Design the small key that stops a collet from unscrewing. It moves along a radius; distances are from the spindle axis.

The collet's keyway is 4.8 mm wide with its floor at 22.4, cut in a thread whose crest is at 23.75. The key slides in a hole of 4.8 mm up to 28.5 and 6.6 mm beyond. A screw carries it: the screw's tip is 3.5 mm thick and ends at 33.85, with a 1.5 mm cross pin at 36.85. A spring, 5.8 mm outside and 4.2 inside, pushes inward at 40 with 24 N.

To set a collet, the screw is backed out to draw the key clear, the collet is turned until its keyway is past the key, and the screw is tightened again. The key then rests on the thread. As the collet is turned further, the key must ride there and drop into the keyway by itself, and it must not climb out again while the screw is tight. When the screw backs out, the key has to follow. It must stay in at 3,500 rpm. One per chuck, 400 a year.

The key rubs over a steel thread at each setting, so it is O1 tool steel, turned from drill rod, drilled along and across, then hardened.

The working end is 4.65 mm across, 0.15 less than the keyway, and its tip lies at radius 22.5, just off the keyway's floor. To ride on the thread it has to lift 1.25 mm. The cross pin therefore sits in a 3.2 mm eye, which gives 1.7 mm of float. In the locked position the pin lies against the outer side of the eye, so the key follows as soon as the screw backs out.

The rear 11 mm are 6.4 mm thick, to make room for a 3.7 mm socket round the screw's tip and a rim for the spring. The socket is 8.5 mm deep, so the tip doesn't bottom when the key lifts. The key weighs about 2.7 g. At 3,500 rpm it and half the spring's own mass pull outward with some 13 N, against the spring's 24.

The part in build123d (millimetres):

```python
"""Lock insert. Its axis is Z, which points away from the spindle axis; z = 0 is the tip, at radius 22.5."""

import math
from build123d import *

BREAK = 0.3  # front edge of the thicker end
DRILL_POINT = 118
KEYWAY_W = 4.8
KEYWAY_R = 22.4
LOCK_TIP_D = 3.5
INSERT_D, INSERT_L, INSERT_HEAD_D, INSERT_HEAD_H = KEYWAY_W - 0.15, 17.5, 6.4, 11
INSERT_TIP_R = KEYWAY_R + 0.1
INSERT_SOCKET_D, INSERT_SOCKET_DEPTH = LOCK_TIP_D + 0.2, 8.5
INSERT_EYE_D, INSERT_EYE_INSET = 3.2, 4  # the cross pin floats in it


def point_length(d):
    """Length of a twist drill's point."""
    return d / 2 / math.tan(math.radians(DRILL_POINT / 2))


def half_section(origin, *corners):
    """Points (radius, z) from corners (diameter, station, chamfer), which run forward along the outside and back through the bore."""
    places = [Vector(corner[0] / 2, corner[1] - origin) for corner in corners]
    points = []
    for before, here, after, corner in zip(places[-1:] + places, places, places[1:] + places[:1], corners):
        cut = [here + (other - here).normalized() * corner[2] for other in (before, after)] if len(corner) > 2 else [here]
        points += [(point.X, point.Y) for point in cut]
    return points


INSERT_BACK_R = INSERT_TIP_R + INSERT_L
INSERT_SECTION = half_section(
    INSERT_TIP_R,
    (0, INSERT_TIP_R), (INSERT_D, INSERT_TIP_R, 0.1), (INSERT_D, INSERT_BACK_R - INSERT_HEAD_H),
    (INSERT_HEAD_D, INSERT_BACK_R - INSERT_HEAD_H, BREAK), (INSERT_HEAD_D, INSERT_BACK_R), (0, INSERT_BACK_R))
HANGING = (Align.CENTER, Align.CENTER, Align.MAX)


def outline(points):
    """A half section, to be revolved about Z."""
    with BuildSketch(Plane.XZ) as sketch:
        Polygon(*points, align=None)
    return sketch.sketch


def bore_tool(*steps, edge=0.0, flat=False):
    """The room of a stepped hole that goes down from z = 0. Steps are (diameter, depth); each ends in a drill's point unless flat."""
    with BuildPart() as hole:
        for d, depth in steps:
            Cylinder(d / 2, depth, align=HANGING)
            if not flat:
                with Locations((0, 0, -depth)):
                    Cone(0, d / 2, point_length(d), align=HANGING)
        if edge:
            Cone(steps[0][0] / 2, steps[0][0] / 2 + edge, edge, align=HANGING)
    return hole.part


def on_rim(radius, count, angle, z):
    """Places round a cylinder at z, with their Z pointing outward."""
    return [Rot(0, 0, angle + 360 * k / count) * Pos(radius, 0, z) * Rot(0, 90, 0) for k in range(count)]


with BuildPart() as insert:
    revolve(outline(INSERT_SECTION), Axis.Z)
    with Locations((0, 0, INSERT_L)):
        add(bore_tool((INSERT_SOCKET_D, INSERT_SOCKET_DEPTH)), mode=Mode.SUBTRACT)
    with Locations(on_rim(0, 1, 0, INSERT_L - INSERT_EYE_INSET)):
        Hole(INSERT_EYE_D / 2)

result = insert.part
```
